This rod keeps a picker's gripper from turning while it travels 550 mm. It slides in two 15 mm bronze bushes and is fitted through them from above. Its foot stands in a 15.25 mm seat, 6 deep, with a 12.5 mm hole in its floor, in a plate of aluminium 7075-T6, drawn down by a hollow M12 x 1 screw at up to 11 kN; a hose fitting, also M12 x 1, screws into the top, 720 mm above the foot. Two 3.2 mm air tubes and a 3 mm lead must run down through it. A stop clamped on the rod lands on a shock absorber 34 mm to one side, with 350 N at each down stroke; the load that this brakes hangs from the plate, 43 mm to the other side. The arm also swings out until the rod lies flat, and makes its stroke there with 2 kg held 157 mm beyond the foot; at full stroke the foot is 558 mm out from the lower bush. The moving weight should stay low. 400 are needed a year.

The tubes and lead need a bore of about 7 mm, and the M12 x 1 threads want a core of 11. Hollow shafting, 15 mm outside with a 2 mm wall, has just that bore, so both ends are tapped 13 deep without drilling. It is bought case-hard, ground and chromed.

Each stop bends it with 350 N x 43 mm = 15 N m near the foot, and with the arm out flat the 2 kg add 20 N x 157 mm = 3 N m. At the thread, where 1467 mm⁴ are left, these 18 N m give 92 MPa. It is bent most at the lower bush, where the 2 kg add 20 N x 715 mm = 14 N m to the stop's 15, and the gripper and rods some 4 more. Even if this rod took all 33 N m, the whole tube's 1766 mm⁴ would see 140 MPa, so the thin wall is enough.

The foot is the delicate place. Between the plate's hole and the lead-in only about 0.85 mm of end face bears, some 36 mm², and 11 kN presses it with 310 MPa. The 18 N m add some 160 MPa at one edge. These 470 MPa stay under the 500 or so at which the plate yields, but with little to spare, so the screw must not be drawn tighter. It must stand square, or one edge takes it all. So the rod is sawn long and each hard end is ground square to the outside. Both ends get 15 degree lead-ins, 1.5 long, that enter the bushes without shaving them.

CAD program (CadQuery, mm):

```python
"""Guide rod."""

import cadquery as cq

BLOCK_Z = 328
GUIDE_D = 15
GUIDE_WALL = 2
GUIDE_TOP = 1040
GUIDE_M = 12
GUIDE_TAP = 13
PLATE_T = 16
PLATE_GAP = 2
GUIDE_SEAT = 6
PLATE_Z = BLOCK_Z - PLATE_GAP - PLATE_T
GUIDE_Z = PLATE_Z + PLATE_T - GUIDE_SEAT
GUIDE_L = GUIDE_TOP - GUIDE_Z

GUIDE_LEAD, GUIDE_RISE = 1.5, 0.4  # 15 degrees, so that either end enters the bushes without shaving them
GUIDE_BORE = GUIDE_D - 2 * GUIDE_WALL
GUIDE_PROFILE = [(GUIDE_D / 2 - GUIDE_RISE, 0), (GUIDE_D / 2, GUIDE_LEAD), (GUIDE_D / 2, GUIDE_L - GUIDE_LEAD), (GUIDE_D / 2 - GUIDE_RISE, GUIDE_L)]

rod = (
    cq.Workplane("XZ")
    .polyline([(GUIDE_BORE / 2, 0), *GUIDE_PROFILE, (GUIDE_BORE / 2, GUIDE_L)])
    .close()
    .revolve(360, (0, 0, 0), (0, 1, 0))
    .faces("<Z").workplane().hole(GUIDE_M, GUIDE_TAP)
    .faces(">Z").workplane().hole(GUIDE_M, GUIDE_TAP)
)

result = rod
```
